This housing for an air cylinder, 20,000 a year within 45 x 45 x 60 mm, guides a 24.88 mm piston with a 25.6 mm free seal and lets its magnet trip 4 mm round-slot switches through the wall at 1.0 MPa, 1.5 MPa proof. From the rear face, the piston stops at 4.5 mm, its 11 mm staked rod head level with its end; a 24.92 mm collar starts at 41.7 mm, has an O-ring at 44.1 to 46 mm and a 26.9 x 1.7 mm flange ending at 49 mm, and is held by a 1.2 mm internal circlip for a 27 mm bore. M5 air fittings enter the −x side at 5.5 and 43.5 mm, M6 screws enter both ends at (14, 14) and (−14, −14) mm from the axis, and the +y side needs a flat for a 26 x 16 mm label.

The switch slots run the full length, so an extruded 6063-T6 profile gives them without machining. Aluminium lets the magnet's field through. The profile is sawn, bored, tapped and honed, then hard anodised for the sliding piston.

I bore from the front only, so the rear wall cannot leak. It is 3 mm thick at the edge: 0.75 × 1.5 × (12.5/3)² ≈ 20 N/mm² at proof. A 12 mm dimple clears the staked head.

The M6 threads take two corners of the 40 mm section. The other two are cut flat for two slots each, 4.3 mm round with 3.2 mm mouths, leaving 3.9 mm to the bore.

A square step at 47.1 mm gives the collar 0.2 mm of play, so the circlip always finds its groove. Inside it, a cone from 25.8 mm leads in the seals. The front port's 1.8 mm drilling is set 1.1 mm rearward; on centre its edge would reach the O-ring.

The model, in FreeCAD:

```python
"""Body."""

import FreeCAD as App
import Part
from FreeCAD import Vector
from math import acos, cos, degrees, radians, sin, tan

BORE = 25
STROKE = 20
RAMP = tan(radians(30))  # slope, to the axis, of the chamfer at the bore's mouth and the seals' lead-in cone
BREAK = 0.3  # edge break and lead-in
BODY_W, BODY_L, CORNER_D, EDGE_R = 40, 32.5 + STROKE, 52, 0.8
GROOVE_D, GROOVE_MOUTH, LIP_R = 4.3, 3.2, 0.3  # round groove for 4 mm switches
GROOVE_ANGLE, GROOVE_AT, LAND = 45, 17.5, 8.9
GROOVE_OFFSET = (LAND + GROOVE_MOUTH) / 2
MOUNT_SQUARE, MOUNT_D, MOUNT_PITCH, MOUNT_THREAD, MOUNT_DEPTH = 28, 6, 1, 10, 14  # M6 in both ends
MOUNT_HOLES = [(side * MOUNT_SQUARE / 2, side * MOUNT_SQUARE / 2) for side in (1, -1)]
PORT_D, PORT_PITCH, PORT_THREAD, PORT_DEPTH = 5, 0.8, 5.5, 6.7  # M5 x 0.8 ports, as deep as the wall allows
PORT_Z = [5.5, BODY_L - 9]
ORIFICE_D, ORIFICE_Z = 1.8, [PORT_Z[0], PORT_Z[1] - 1.1]  # drillings into the ends of the chambers
FLOOR_Z = 4.5  # bore floor, flat out to the wall
DIMPLE_D, DIMPLE_Z = 12, 4  # clears the rod's staked head
RECESS, PAD_D, PAD_H = 1.5, 8, 0.5  # recess in the rear face with its centre pad
SEAT_D, RING_GROOVE_D, RING_GROOVE_W, RING_T = 27, 28.4, 1.3, 1.2  # DIN 472 ring and groove for a 27 bore
RING_GROOVE_Z = BODY_L - 2.3 - RING_GROOVE_W
RING_Z = RING_GROOVE_Z + RING_GROOVE_W - RING_T  # the air holds collar and ring against the groove's outer wall
FLANGE_T, COLLAR_PLAY = 1.7, 0.2  # pushed home on its square step, the flange lies 0.1 clear of the groove
STEP_Z = RING_Z - FLANGE_T - COLLAR_PLAY
LEAD_IN_D = BORE + 0.8  # the cone that leads the seals into the bore starts inside the step
BODY_BORE = [(SEAT_D + 1, BODY_L), (SEAT_D, BODY_L - 0.5 / RAMP), (SEAT_D, STEP_Z), (LEAD_IN_D, STEP_Z),
             (BORE, STEP_Z - (LEAD_IN_D - BORE) / 2 / RAMP), (BORE, FLOOR_Z)]
X, Y, Z = Vector(1, 0, 0), Vector(0, 1, 0), Vector(0, 0, 1)


def revolved(*outline):
    """The solid that a half section of (diameter, z) points sweeps about Z."""
    points = [Vector(d / 2, 0, z) for d, z in outline]
    return Part.Face(Part.makePolygon(points + points[:1])).revolve(Vector(), Z, 360)


def tapped_hole(d, pitch, thread, depth, point=140):
    """A blind tapped hole that runs from z = 0 along +Z."""
    core = round(d - pitch, 1)
    return revolved((0, 0), (d + 2 * BREAK, 0), (d, BREAK), (d, thread), (core, thread), (core, depth),
                    (0, depth + core / 2 / tan(radians(point / 2))))


def polar(radius, angle):
    return Vector(radius * cos(radians(angle)), radius * sin(radians(angle)), 0)


def body_section():
    """The extruded profile: two corners carry the mounting holes, the other two a pair of switch grooves each."""
    # half of the outline as arcs (centre, radius, start, end), with the grooves' flat towards +Y
    inset = BODY_W / 2 - EDGE_R
    round_r = CORNER_D / 2 - EDGE_R
    round_end = 45 - degrees(acos(inset / round_r))
    flat_r = inset / cos(radians(22.5))
    arcs = [(Vector(), CORNER_D / 2, -round_end, round_end),
            (polar(round_r, round_end), EDGE_R, round_end, 45),
            (polar(flat_r, 67.5), EDGE_R, 45, 90)]
    lip_x = GROOVE_MOUTH / 2 + LIP_R
    lip_y = BODY_W / 2 - GROOVE_AT - LIP_R
    neck_r = GROOVE_D / 2 + LIP_R
    neck = degrees(acos(lip_x / neck_r))
    for side in (1, -1):
        groove = Vector(side * GROOVE_OFFSET, GROOVE_AT, 0)
        arcs += [(groove + Vector(lip_x, lip_y, 0), LIP_R, 90, 180),
                 (groove + polar(neck_r, neck), LIP_R, 180, 180 + neck),
                 (groove, GROOVE_D / 2, neck, -180 - neck),
                 (groove + polar(neck_r, 180 - neck), LIP_R, -neck, 0),
                 (groove + Vector(-lip_x, lip_y, 0), LIP_R, 0, 90)]
    arcs += [(polar(flat_r, 112.5), EDGE_R, 90, 135),
             (polar(round_r, 180 - round_end), EDGE_R, 135, 180 - round_end)]

    # both halves, with straight lines between the arcs that do not meet
    curves = []
    for corner in (GROOVE_ANGLE, GROOVE_ANGLE + 180):
        turn = App.Rotation(Z, corner)
        for centre, radius, start, end in arcs:
            curves.append([turn.multVec(centre + polar(radius, a)) for a in (start, (start + end) / 2, end)])
    edges = []
    for i, (start, middle, end) in enumerate(curves):
        last = curves[i - 1][2]
        if last.distanceToPoint(start) > 1e-6:
            edges.append(Part.LineSegment(last, start).toShape())
        edges.append(Part.Arc(start, middle, end).toShape())
    return Part.Face(Part.Wire(edges))


body = body_section().extrude(Vector(0, 0, BODY_L))
body = body.cut(revolved((0, BODY_L), *BODY_BORE, (DIMPLE_D, FLOOR_Z), (DIMPLE_D, DIMPLE_Z), (0, DIMPLE_Z)))
body = body.cut(Part.makeCylinder(RING_GROOVE_D / 2, RING_GROOVE_W, Vector(0, 0, RING_GROOVE_Z)))
body = body.cut(revolved((0, 0), (BORE, 0), (BORE, RECESS), (PAD_D, RECESS), (PAD_D, RECESS - PAD_H),
                         (0, RECESS - PAD_H)))

mount = tapped_hole(MOUNT_D, MOUNT_PITCH, MOUNT_THREAD, MOUNT_DEPTH)
for x, y in MOUNT_HOLES:
    for z, angle in ((0, 0), (BODY_L, 180)):
        place = App.Placement(Vector(x, y, z), App.Rotation(X, angle))
        body = body.cut(mount.transformed(place.toMatrix()))

port = tapped_hole(PORT_D, PORT_PITCH, PORT_THREAD, PORT_DEPTH, point=180)
for z in PORT_Z:
    place = App.Placement(Vector(-BODY_W / 2, 0, z), App.Rotation(Y, 90))
    body = body.cut(port.transformed(place.toMatrix()))
for z in ORIFICE_Z:
    body = body.cut(Part.makeCylinder(ORIFICE_D / 2, BODY_W / 4, Vector(-BODY_W / 2, 0, z), X))

result = body
Part.show(result)
```
